A cord moves one spot of a robot's rubber face by pulling this small slider along a slot in the bone beneath. There are 25 in a face, or 250 a year. The skin's inner surface is the datum; the bone's outer surface lies 0.3 mm below it.

The slot is 4.3 mm wide, ends inside the bone at 3.6 mm below the datum, and gives 5 to 11 mm of travel. Its mouth is recessed to 1.35 mm below the datum, 8.6 mm wide. The skin has a bonded socket, 4.2 mm in diameter and 1.5 mm deep, over each slider.

Inside, a separate ring, 7.6 mm in diameter and 1.5 mm thick with a 3.7 mm bore, is bonded on to keep the slider in. The 0.5 mm braided cord arrives along the slot, 2 mm below the datum, and must be knotted here. It pulls with 5 to 9 N, and up to 18 N if the servo stalls. The slider mustn't cock or turn.

Small, intricate and needed by the hundred, these fill a corner of a powder-printing build. PA12 slides well enough on a printed slot without grease, which would spoil the skin's bond.

An 8 mm pad, 1.2 mm thick, lies in the recess and spreads the load. Under it a 6.2 × 4 mm key runs in the slot with 0.15 mm a side; being longer than it is wide, it can't turn. It reaches 0.15 mm beyond the wall, so the ring bonded on the 3.6 mm stem doesn't clamp the bone.

A peg, 4.2 mm in diameter and 1.5 mm high, fills the skin's socket. It is hollow: the cord enters the key through a 1 mm hole, 2 mm below the pad's face, and its knot is drawn down into a 2.2 mm bore. With the pull so close under the pad, there is little leverage to cock the slider. The lower end is chamfered by 0.3 mm to start the ring.

CAD program (CadQuery, mm):

```python
"""Skin anchor."""

import cadquery as cq

KEY, ANCHOR_PLAY = (6.2, 4), 0.15  # the key that runs in the slot; play all round it
ANCHOR_D, ANCHOR_T, STEM_D, CORD_DEPTH = 8, 1.2, 3.6, 2  # the cord pulls on the key, close under the pad, so that the anchor doesn't cock
STUD = (4.2, 1.5)  # a peg on each anchor and on the chin, and the socket in the skin that sits on it
KNOT_SEAT, CORD_HOLE = (2.2, 2.8), 1  # in each anchor: diameter, and depth under the pad's face
SLIDER_FLANGE, SLOT_WALL = (7.6, 1.5), 3.6  # diameter and thickness; it runs this far under the skin


def make_skin_anchor():
    """A pad under the skin with a peg for its socket, a key that runs in the skull's slot, and a stem for the flange.
    The cord comes in through the key, and its figure-of-eight knot is drawn down into the hollow peg, against the end of that hole."""
    pad = cq.Workplane("XY").circle(ANCHOR_D / 2).extrude(-ANCHOR_T)
    key = cq.Workplane("XY").rect(*KEY).extrude(-(SLOT_WALL + ANCHOR_PLAY))
    stem = (
        cq.Workplane("XY")
        .circle(STEM_D / 2)
        .extrude(-(SLOT_WALL + ANCHOR_PLAY + SLIDER_FLANGE[1]))
        .faces("<Z")
        .edges()
        .chamfer(0.3)
    )
    stud = cq.Workplane("XY").circle(STUD[0] / 2).extrude(STUD[1])
    knot_seat = (
        cq.Workplane("XY", origin=(0, 0, STUD[1]))
        .circle(KNOT_SEAT[0] / 2)
        .extrude(-(STUD[1] + KNOT_SEAT[1]))
    )
    cord_hole = (
        cq.Workplane("YZ", origin=(0, 0, -CORD_DEPTH))
        .circle(CORD_HOLE / 2)
        .extrude(KEY[0] / 2)
    )
    return pad.union(key).union(stem).union(stud).cut(knot_seat).cut(cord_hole)


result = make_skin_anchor()
```
